- Two of these carry the floor of each building module, one along each of its long edges.
- Datum: the module's middle, on top of the foundation grid. The module measures 4,500 mm in x and 2,250 mm in y.
- Grid beams 150 mm wide support it at x = ±2,190 mm.
- Three floor joists and the two end members of the frame butt against its inner side, at y = 1,061 mm.
- The next module, or the plinth of an end wall, begins at y = 1,125 mm.
- The steel floor deck lies on it at a height of 160 mm. Insulation fills the space below the deck.
- Posts 100 mm square stand over its ends, flush with the module's corners.
- Load: half of a 3.5 t module, 17 kN, taken as evenly spread.
- Outdoor air reaches it from below, at -40 to +40 °C.
- 480 a year.

A channel suits this place because its two sides do different work. The flat back faces into the module, so joists and end members butt on it with square cuts. The flanges point outward to the module's edge and give the posts 64 mm of their 100 mm width to stand on.

It is stock rolled channel of 160 x 64 with a 5 mm web, in mild steel, sawn to the module's full 4,500 mm. Its flanges are about 8.4 mm thick; the model draws them at 5 mm, and the sum below counts no more than that. Its height makes room for nearly 160 mm of insulation between the deck and the sheet that closes the floor below.

Between the grid beams it spans 4,380 mm. With a section modulus of 65,600 mm³, the even load gives 17,200 x 4,380/8/65,600 = 144 MPa, against a yield of 235 MPa. The deck welded on top is not counted.

There are no holes, since everything is welded to it. Paint follows the welding.

The model, in CadQuery:

```python
"""Base beam, drawn along y about its middle, with its back at x = 0 and its underside at z = 0.

In the module it lies along x, with its back at y = 1061 or -1061 and its flanges outward.
"""

import cadquery as cq

WIDTH = 4500
HALF_W = WIDTH / 2
CHANNEL_H, CHANNEL_W, CHANNEL_T = 160, 64, 5


def channel(h=CHANNEL_H, w=CHANNEL_W, t=CHANNEL_T):
    """Its back stands on the origin, and its flanges point along +x."""
    return (
        cq.Workplane("XZ")
        .polyline([(0, 0), (w, 0), (w, t), (t, t), (t, h - t), (w, h - t), (w, h), (0, h)])
        .close()
    )


result = channel().extrude(HALF_W, both=True)
```
